This body carries twelve 150 mm wafers, upright on a bench or flat on a robot's stage. Datums: stage surface y = 0, foot plane z = 0.

- Wafers: 0.675 mm thick, 28 g (3.3 N in all), 57.5 mm flat pointing anywhere; bonded pairs to 1.4 mm, about twice as heavy. Leaning neighbours must not touch.
- Places centred at y = 21.68, then every 9.525 mm; wafers level within 0.3° on the stage.
- Blade 2 mm thick, 80 wide, lifting 1 mm.
- Stage slot 5 mm wide, lugs 5 high, centred at z = 85.5; equally high side guides 138.5 apart at z = 125.
- Foot channels: made with play for rails that measure 89 mm inside, 95 outside.
- An upturned copy must locate on top, stage end over stage end, for tipping wafers across.
- Surface resistivity 1e5 to 1e10 ohm per square; 55 °C; washed, must drain.
- Under 450 g; 10,000 a year.

Pitch, level and static drainage all have to come from one body, so it is injection moulded in static-dissipative polycarbonate, with 2.5 mm main walls. At 10,000 a year that pays for a mould.

The core draws upward, so the ribs grow from 2 mm at the top at 0.5° a side. A wafer lying on such a flank would tilt by 0.5°. Narrow beads with undrafted crests, 135.2 mm apart, carry it level instead, and stay inside its flat.

Upright wafers stand on two sloping seats above the 3 mm foot rails, with an open bottom for draining. The ribs' feet narrow the floor there to 2.8 mm to limit leaning, and flutes from below core the eleven middle ones on each side against sink.

Two fins bear on the stage. A tapered crossbar, 4.6 mm at its root, enters the slot and stops 1 mm short of the surface. Turning a copy over swaps left and right, so the 3.2 mm pins are on the left flange and the 3.6 mm holes in the right.

CAD program (build123d, mm):

```python
"""Cassette."""

from math import cos, radians, sin, sqrt, tan
from build123d import *

LENGTH, WIDTH, HEIGHT = 142.81, 168, 163.5
WALL = 2.5
DRAFT, SHORT_DRAFT = 0.5, 1  # on deep faces and on short ones
EDGE_R, LIP_R = 1, 0.5
WAFER_D, POCKETS, PITCH, FIRST_POCKET = 150, 12, 9.525, 21.68
AXIS_Z, FLOOR_R = 86.5, WAFER_D / 2 + 1
SEAT_W, SEAT_Z, SEAT_R = 2.8, 27, 1.5  # the flat floor is narrowest at the seats, between the feet of the ribs
BLIND_DEPTH, BLIND_Z = 2.5, 158  # a raised floor keeps wafers out of the gap ahead of the first rib
RIB_T, END_RIB, RIB_DEPTH, TIP_R = 2, 0.5, 10, 0.9
ROOT_R, RIB_SINK = 0.5, 0.5
LEAD_Z, LEAD_ANGLE, KNEE_R = 162, 33, 4
BEND_Z, FOOT_Z, FOOT_BLEND, TAIL_X = 84, 50, 50, 47.5
FLUTE_Z, FLUTE_W = 42, 1.8
FLUTE_X, FLUTE_R, FLUTE_DRAFT = 51, 71, 2
REST_X, REST_W, REST_FLANK, REST_R = 67.6, 0.9, 12, 0.2  # inside the wafer's flat, however that is turned
REST_Z, RAMP_Z, RAMP_END = 110, 144, 152  # level, then drafted, then ramped down to the rib
SHELL_FRONT = 9.5
SHELL_REAR, FRONT_R, REAR_R = 134, 2.5, 4
PANEL_R, BAY_R, PANEL_Z, WEB_Y = 69.5, 65, 4, 7
REAR_Y, REAR_FLAT, REAR_RAKE = 138, 92, 7  # three panels against bowing
RECESS_W, RECESS_DEPTH, RECESS_LAND = 90, 5, 1.5
MOUTH_W, MOUTH_Z, THROAT_W, THROAT_Z = 132, 139, 96, 95.5
ARCH_Z, OPENING_R, OPENING_Y = 70.5, 2.5, 12.5
STRUT_T, STRUT_Z, STRUT_RAMP, STRUT_R = 3.2, 49.5, 10, 1.5
BAR_L, BAR_T, BAR_Y, BAR_Z, BAR_DRAFT, BAR_R = 119, 4.6, 1, 85.5, 2, 1.8
DIAL_AT, DIAL_D, DIAL_HUB, DIAL_LINE, DIAL_DEPTH = (57, 64), 8, 4.5, 0.6, 0.2
RIM_Y, RIM_R, PAD_R, FLANGE_T, SKIRT_H = 0.5, 5, 1.2, 3, 7.5
SKIRT_T, SKIRT_END = 2, 76  # the flange is cored out from below
GROOVE_X, GROOVE_H, GROOVE_L = 68.5, 2.5, 11.5
NICK_X, NICK = 72, 4
PIN_X, PIN_INSET, PIN_D, PIN_H, PIN_R, PIN_ROOT = 78, 4, 3.2, 3, 1.4, 0.3
HOLE_D, HOLE_MOUTH = 3.6, 4.2  # through the flange, with 0.4 of play on a pin
TRACK_IN, TRACK_OUT, FOOT_FRONT = 89, 95, 9
FOOT_REAR = 133  # just ahead of the rear wall, so that this ends without a feather edge
NOTCH_PITCH, NOTCH_W, NOTCH_H, NOTCH_R, VEE_W, VEE_ANGLE = 33.5, 9.5, 5, 2, 10.5, 50
LEAN = tan(radians(DRAFT))
RIB_YS = [FIRST_POCKET + (k - 0.5) * PITCH for k in range(POCKETS + 1)]
PIN_YS = [PIN_INSET, LENGTH - PIN_INSET]
TOP = Plane.XY.offset(HEIGHT)
STANDING = (Align.CENTER, Align.MIN)


def across(y):
    """The plane of a wafer at y, facing the H-bar end."""
    return Plane.XZ.offset(-y)


def both_sides(half):
    """The corners of a symmetric outline, from those of its right half."""
    return [*half, *[(-u, v) for u, v in reversed(half)]]


def trough(radius, front, rear, track=0, rake=0):
    """A drafted U about the wafer axis; track adds a keel down to the floor, rake angles the rear corners forward."""
    x, z = radius * cos(radians(DRAFT)), AXIS_Z - radius * sin(radians(DRAFT))
    corner = rear - (WIDTH - REAR_FLAT) / 2 * tan(radians(rake))
    with BuildPart() as body:
        with BuildSketch(TOP):
            Polygon(both_sides([(WIDTH / 2, front), (WIDTH / 2, corner), (REAR_FLAT / 2, rear)]), align=None)
        extrude(amount=-HEIGHT)
        draft(body.faces().filter_by(Axis.Z, reverse=True), TOP, -DRAFT)
        with BuildSketch(Plane.XZ):
            with BuildLine():
                Polyline(both_sides([(x, z), (x + (HEIGHT - z) * LEAN, HEIGHT)]))
                ThreePointArc((-x, z), (0, AXIS_Z - radius), (x, z))
            make_face()
            if track:
                Trapezoid(track + 2 * AXIS_Z * LEAN, AXIS_Z, 90 + DRAFT, align=STANDING)
        extrude(amount=LENGTH, both=True, mode=Mode.INTERSECT)
    return body.part


def wafer_room():
    """The inside without its ribs: the pocket floors, the bays of the end walls and the gap between the rails."""
    with BuildPart() as room:
        add(trough(FLOOR_R, SHELL_FRONT + WALL, SHELL_REAR - WALL))
        add(trough(BAY_R, WEB_Y + WALL, REAR_Y - WALL, TRACK_IN, REAR_RAKE))
        fillet(room.edges().filter_by(Axis.Y).group_by(Axis.Z)[1], SEAT_R)  # the two seats on which the wafers stand
    return room.part


def rib_side(depth, top):
    """A rib of the right wall seen from the H-bar end: sloped lead-in, upright run, arc round the wafer and upright tail."""
    tip, back = FLOOR_R - depth, FLOOR_R + WALL
    knee_z = top - depth * tan(radians(LEAD_ANGLE))
    knee = (tip + (knee_z - BEND_Z) * LEAN, knee_z)
    tail = (TAIL_X, BEND_Z - sqrt(tip**2 - TAIL_X**2))
    with BuildSketch() as side:
        with BuildLine():
            lead = PolarLine(knee, back - knee[0], LEAD_ANGLE, length_mode=LengthMode.HORIZONTAL)
            run = Line(knee, (tip, BEND_Z))
            TangentArc(run @ 1, tail, tangent=run % 1)
            Polyline(tail, (TAIL_X - tail[1] * LEAN, 0), (back, 0), lead @ 1)
        make_face()
        for corner, radius in ((knee, KNEE_R), (tail, SEAT_R)):
            fillet(side.vertices().sort_by_distance(corner)[0], radius)
    return Plane.XZ * side.face()


def rib():
    """A slim drafted blade with rounded edges, which spreads into a foot at the seat; it stands on a strip of the wall."""
    blade = [(RIB_T / 2 + (HEIGHT - z) * LEAN, z) for z in (FOOT_Z, HEIGHT)]
    spread = ((PITCH - SEAT_W) / 2 - ROOT_R - blade[0][0]) / (FOOT_Z - SEAT_Z)
    sunk = trough(FLOOR_R + RIB_SINK, -PITCH / 2, PITCH / 2)
    with BuildPart() as body:
        extrude(rib_side(RIB_DEPTH, LEAD_Z), PITCH, both=True)
        with BuildSketch(Plane.YZ) as edge_on:
            Polygon(both_sides([(blade[0][0] + FOOT_Z * spread, 0), *blade]), align=None)
            fillet(edge_on.vertices().group_by(Axis.Y)[1], FOOT_BLEND)
        extrude(amount=WIDTH, mode=Mode.INTERSECT)
        rims = body.edges().filter_by(Axis.Y, reverse=True).filter_by_position(Axis.X, 0, FLOOR_R)
        fillet(rims.filter_by_position(Axis.Z, PANEL_Z, HEIGHT), TIP_R)
        add(sunk, mode=Mode.INTERSECT)
        add(sunk - trough(FLOOR_R, -PITCH, PITCH))
        fillet(body.edges(Select.NEW), ROOT_R)
        split(bisect_by=Plane.YZ.offset(TAIL_X - SEAT_R))
        split(bisect_by=Plane.XY.offset(LEAD_Z + ROOT_R), keep=Keep.BOTTOM)
    return body.part


def rest():
    """The bead on which a wafer lies when the H-bar is down; under the wafer its narrow, polished crest has no draft."""
    crest = (PITCH - SEAT_W) / 2
    with BuildPart() as body:
        with BuildSketch(across(crest)), Locations((REST_X, FLUTE_Z)):
            Trapezoid(REST_W + 2 * (REST_Z - FLUTE_Z) * LEAN, RAMP_END - FLUTE_Z, 90 - DRAFT, align=STANDING)
        extrude(amount=crest)
        draft(body.faces().filter_by(Axis.Y, reverse=True), across(crest), -REST_FLANK)
        with BuildSketch(Plane.YZ):
            ramp = [(crest - (RAMP_Z - REST_Z) * LEAN, RAMP_Z), (RIB_T / 4, RAMP_END), (0, RAMP_END)]
            Polygon((0, 0), (crest, 0), (crest, REST_Z), *ramp, align=None)
        extrude(amount=WIDTH, mode=Mode.INTERSECT)
        fillet(body.edges().filter_by(lambda edge: edge.length > 2 * crest and edge.center().Y > RIB_T / 2), REST_R)
        add(trough(FLOOR_R + RIB_SINK, -PITCH, PITCH), mode=Mode.INTERSECT)
    return body.part


def flutes():
    """The corings of the dividers' feet, open below."""
    with BuildPart() as body:
        with BuildSketch(Plane.XY.offset(FLUTE_Z)), Locations(((FLUTE_X + FLOOR_R) / 2, 0)):
            SlotOverall(FLOOR_R - FLUTE_X, FLUTE_W)
        extrude(amount=-FLUTE_Z / 2, taper=-FLUTE_DRAFT)
        add(trough(FLUTE_R, -PITCH, PITCH), mode=Mode.SUBTRACT)
    return rows(body.part, RIB_YS[1:-1])


def blind_floor():
    """The raised floor between the front wall and the first rib."""
    with BuildPart() as body:
        extrude(rib_side(BLIND_DEPTH, BLIND_Z), RIB_YS[0], dir=(0, 1, 0))
        add(trough(FLOOR_R + RIB_SINK, SHELL_FRONT + WALL - RIB_SINK, LENGTH), mode=Mode.INTERSECT)
    return body.part


def rows(feature, ys=(0,)):
    """Copies of a feature of the right wall at each y, and their mirror images on the left."""
    return [Pos(0, y, 0) * one for one in (feature, feature.mirror(Plane.YZ)) for y in ys]


def recess(width):
    """The wedge by which the middle of the rear ledge slopes down to the inside."""
    y = REAR_Y - WALL - LIP_R
    with BuildPart() as wedge:
        with BuildSketch(Plane.YZ):
            Polygon((y, HEIGHT - RECESS_DEPTH), (LENGTH - RECESS_LAND, HEIGHT), (y, HEIGHT), align=None)
        extrude(amount=width / 2, both=True)
    return wedge.part


def h_openings():
    """The mouth above the crossbar and the arch below it."""
    with BuildPart() as openings:
        with BuildSketch(across(0)) as mouth:
            Polygon(both_sides([(THROAT_W / 2, THROAT_Z), (MOUTH_W / 2, MOUTH_Z), (MOUTH_W / 2, HEIGHT + 2 * OPENING_R)]), align=None)
            fillet(mouth.vertices(), OPENING_R)
        extrude(amount=-OPENING_Y)
        draft(openings.faces().filter_by(Axis.Y, reverse=True), across(0), -SHORT_DRAFT)
        with BuildSketch(across(OPENING_Y)) as arch:
            Trapezoid(TRACK_IN + 2 * ARCH_Z * LEAN, ARCH_Z, 90 + DRAFT, align=STANDING)
            fillet(arch.vertices().group_by(Axis.Y)[-1], OPENING_R)
        extrude(amount=OPENING_Y, taper=-SHORT_DRAFT)
    return openings.part


def corner_grooves():
    """The gaps between the front pads of the flange and the ledges under them."""
    with BuildPart() as grooves:
        with BuildSketch(across(0)), Locations((0, HEIGHT - FLANGE_T - GROOVE_H / 2)), GridLocations(WIDTH, 0, 2, 1):
            Rectangle(WIDTH - 2 * GROOVE_X, GROOVE_H)
        extrude(amount=-GROOVE_L, taper=SHORT_DRAFT)
    return grooves.part


def flange():
    """The top flange before it is hollowed out, with a skirt turned down at its sides and two nicks in its rear edge."""
    hem = TOP.offset(-SKIRT_H)
    with BuildPart() as body:
        with BuildSketch(TOP), Locations((0, RIM_Y)):
            RectangleRounded(WIDTH, LENGTH - RIM_Y, RIM_R, align=STANDING)
        extrude(amount=-SKIRT_H)
        draft(body.faces().filter_by(Axis.Z, reverse=True), TOP, -DRAFT)
        add(h_openings(), mode=Mode.SUBTRACT)
        fillet(body.edges().filter_by(Plane.XY, reverse=True).sort_by_distance(TOP.origin)[:2], PAD_R)
        fillet(body.edges().group_by(Axis.Z)[0], LIP_R)
        fillet(body.edges().group_by(Axis.Z)[-1], EDGE_R)
        with BuildSketch(hem), Locations((0, GROOVE_L + SKIRT_T)):
            RectangleRounded(WIDTH - 2 * SKIRT_T, LENGTH - GROOVE_L - 2 * SKIRT_T, RIM_R - SKIRT_T, align=STANDING)
        with BuildSketch(hem), Locations((0, LENGTH)):
            Rectangle(2 * SKIRT_END, 2 * RIM_R)
        extrude(amount=SKIRT_H - FLANGE_T, taper=SHORT_DRAFT, mode=Mode.SUBTRACT)
        with BuildSketch(hem), Locations((-NICK_X, LENGTH), (NICK_X, LENGTH)):
            RectangleRounded(NICK, 2 * NICK, EDGE_R)
        extrude(amount=2 * SKIRT_H, taper=DRAFT, mode=Mode.SUBTRACT)
        add(corner_grooves(), mode=Mode.SUBTRACT)
        add(Pos(0, 0, -FLANGE_T) * recess(RECESS_W + 2 * WALL))  # the underside follows the recess
    return body.part


def struts():
    """The two fins beside the web; their front edges bear on a tool's stage."""
    x, top = MOUTH_W / 2, HEIGHT - FLANGE_T / 2
    inner, outer = x + (ARCH_Z - STRUT_Z) * LEAN, x + STRUT_T - (top - STRUT_Z) * LEAN
    with BuildPart() as body:
        with BuildSketch(across(0)):
            Polygon((inner, STRUT_Z), (outer, STRUT_Z), (x + STRUT_T, top), (x, top), (x, ARCH_Z), align=None)
        extrude(amount=-OPENING_Y)
        draft(body.faces().filter_by(Axis.Y, reverse=True), across(0), SHORT_DRAFT)
        front = body.faces().sort_by(Axis.Y)[0]
        chamfer(front.edges().sort_by(Axis.Z)[-1], STRUT_RAMP, RIM_Y + 0.05, reference=front)
        fillet(body.edges().group_by(Axis.Y)[0].sort_by(Axis.Z)[0], STRUT_R)
        fillet(body.edges().filter_by(Axis.X, reverse=True).filter_by_position(Axis.Y, -RIM_Y, RIM_Y), LIP_R)
        mirror(about=Plane.YZ)
    return body.part


def crossbar():
    with BuildPart() as body:
        with BuildSketch(across(WEB_Y)), Locations((0, BAR_Z)):
            SlotOverall(BAR_L, BAR_T)
        extrude(amount=WEB_Y - BAR_Y, taper=BAR_DRAFT)
        fillet(body.edges().group_by(Axis.Y)[0], BAR_R)
    return body.part


with BuildPart() as cassette:
    # Shell, end panels with the rails, flange and struts
    add(trough(FLOOR_R + WALL, SHELL_FRONT, SHELL_REAR))
    for end, radius in ((0, FRONT_R), (-1, REAR_R)):
        fillet(cassette.faces().sort_by(Axis.Y)[end].edges().sort_by(Axis.Z)[:-1], radius)
    add(trough(PANEL_R, 0, REAR_Y, TRACK_OUT, REAR_RAKE))
    split(bisect_by=across(WEB_Y), keep=Keep.BOTTOM)
    add(h_openings(), mode=Mode.SUBTRACT)
    fillet(cassette.edges().group_by(Axis.Y)[0].filter_by_position(Axis.Z, PANEL_Z, HEIGHT - EDGE_R), LIP_R)
    split(bisect_by=TOP.offset(-FLANGE_T / 2), keep=Keep.BOTTOM)
    add(flange())
    add(struts())

    # Hollowed out from the top
    add(wafer_room(), mode=Mode.SUBTRACT)
    lip = cassette.edges().group_by(Axis.Z)[-1].filter_by_position(Axis.X, -PIN_X, PIN_X)
    fillet(lip.filter_by_position(Axis.Y, SHELL_FRONT, REAR_Y), LIP_R)
    fillet(cassette.edges().group_by(Axis.Z)[0].filter_by(Axis.Y), EDGE_R)
    add(recess(RECESS_W), mode=Mode.SUBTRACT)
    fillet(cassette.edges(Select.NEW).sort_by(Axis.Z)[0], EDGE_R)

    # Crossbar and date dial
    add(crossbar())
    fillet(cassette.edges(Select.LAST).group_by(Axis.Y)[-1], EDGE_R)
    with BuildSketch(across(WEB_Y)), Locations(DIAL_AT):
        Circle(DIAL_HUB / 2)
        Circle(DIAL_HUB / 2 - DIAL_LINE, mode=Mode.SUBTRACT)
        Rectangle(DIAL_LINE, DIAL_HUB / 2)
        with PolarLocations(DIAL_D / 2, 12):
            Rectangle(2 * DIAL_LINE, DIAL_LINE)
    extrude(amount=-DIAL_DEPTH, mode=Mode.SUBTRACT)

    # Rails: stepped ends, a locating vee and two square notches
    with BuildSketch(Plane.YZ) as relief:
        Rectangle(2 * LENGTH, 2 * PANEL_Z)
        with Locations((FOOT_FRONT, 0)):
            Rectangle(FOOT_REAR - FOOT_FRONT, PANEL_Z, align=Align.MIN, mode=Mode.SUBTRACT)
        with Locations((LENGTH / 2, 0)):
            Triangle(a=VEE_W, B=VEE_ANGLE, C=VEE_ANGLE, align=STANDING)
            with GridLocations(2 * NOTCH_PITCH, 0, 2, 1):
                Trapezoid(NOTCH_W, NOTCH_H, 90 - SHORT_DRAFT, align=STANDING)
        fillet(relief.vertices().group_by(Axis.Y)[1], NOTCH_R)
        fillet(relief.vertices().filter_by_position(Axis.Y, PANEL_Z - LIP_R, HEIGHT), EDGE_R)
    extrude(amount=WIDTH / 2, both=True, mode=Mode.SUBTRACT)

    # Thirteen pairs of ribs make the twelve pockets: the first is flat toward the H-bar, the last merges with the rear wall
    divider = rib()
    add(rows(divider.split(Plane((0, -END_RIB, HEIGHT), z_dir=(0, 1, -LEAN))), RIB_YS[:1]))
    add(rows(divider, RIB_YS[1:-1]))
    add(rows(divider.split(Plane((0, WALL / 2, HEIGHT), z_dir=(0, -1, LEAN))), RIB_YS[-1:]))
    add(rows(rest(), RIB_YS[:-1]))
    add(rows(blind_floor()))
    add(flutes(), mode=Mode.SUBTRACT)

    # Transfer pins on the left, and holes on the right for those of an upturned cassette
    with BuildSketch(TOP), Locations([(-PIN_X, y) for y in PIN_YS]):
        Circle(PIN_D / 2)
    extrude(amount=PIN_H, taper=SHORT_DRAFT)
    fillet(cassette.edges(Select.LAST).filter_by(GeomType.CIRCLE).group_by(Axis.Z)[-2], PIN_ROOT)
    fillet(cassette.edges().group_by(Axis.Z)[-1], PIN_R)
    with Locations([(PIN_X, y, HEIGHT) for y in PIN_YS]):
        CounterSinkHole(HOLE_D / 2, HOLE_MOUTH / 2, FLANGE_T + GROOVE_H / 2, 90)

result = cassette.part
```
